A panel-mounted rotary encoder needs its signals filtered and brought out to a four-core plug-in lead. The board for this hangs on the encoder's own terminals; no screw reaches it, and the hand's push goes into the panel instead.

On the shaft's axis, seen from the shaft end: three pins of 0.8 × 0.4 mm at (−2.5, −7.5), (0, −7.5) and (2.5, −7.5), and two fixing lugs of 0.6 × 2.1 mm at (±5.6, 0), long side along y. The encoder's body is 12 mm square and lies flat on the board. The lead's plug is centred at (17.5, 0), with its cores spaced along y. Free room runs from x −30 to 35 and y ±18. Indoor use; 3,000 a year.

With no support but the encoder, the board should be small and the lugs should carry it. I make it of 1.6 mm FR-4, 34 × 24 mm, with 2 mm corners.

It is centred 7 mm to one side of the shaft, from x −10 to 24. That covers the encoder's body on one side and leaves 6.5 mm beyond the plug's centre on the other, without spending board where nothing sits. The space beside the plug takes the filter parts.

The pins measure 0.89 mm across their corners, so their holes are 1.0 mm. The lugs go through slots of 1.6 × 2.6 mm, which leave 0.25 mm at each end and room for solder along both faces. Those two joints hold the board when the lead is plugged in or pulled. The pin holes stay 4 mm from the edge.

The part in OpenSCAD (millimetres):

```openscad
// Encoder board.

$fn = 96;

ENCODER_PINS = [[-2.5, -7.5], [0, -7.5], [2.5, -7.5]];
ENCODER_LUGS = [[-5.6, 0], [5.6, 0]];
LUG_SLOT = [1.6, 2.6];
BOARD_T = 1.6;
ENCODER_BOARD = [34, 24];
ENCODER_BOARD_AT = [7, 0];
CORNER_R = 2;
PIN_D = 1;

module pins() {
    for (p = ENCODER_PINS)
        translate(p) circle(d = PIN_D);
}

module lugs() {
    for (p = ENCODER_LUGS)
        translate(p)
            hull()
                for (s = [-1, 1])
                    translate([0, s * (LUG_SLOT[1] - LUG_SLOT[0]) / 2])
                        circle(d = LUG_SLOT[0]);
}

module board() {
    linear_extrude(BOARD_T)
        difference() {
            translate(ENCODER_BOARD_AT)
                offset(r = CORNER_R) offset(delta = -CORNER_R)
                    square(ENCODER_BOARD, center = true);
            pins();
            lugs();
        }
}

board();
```
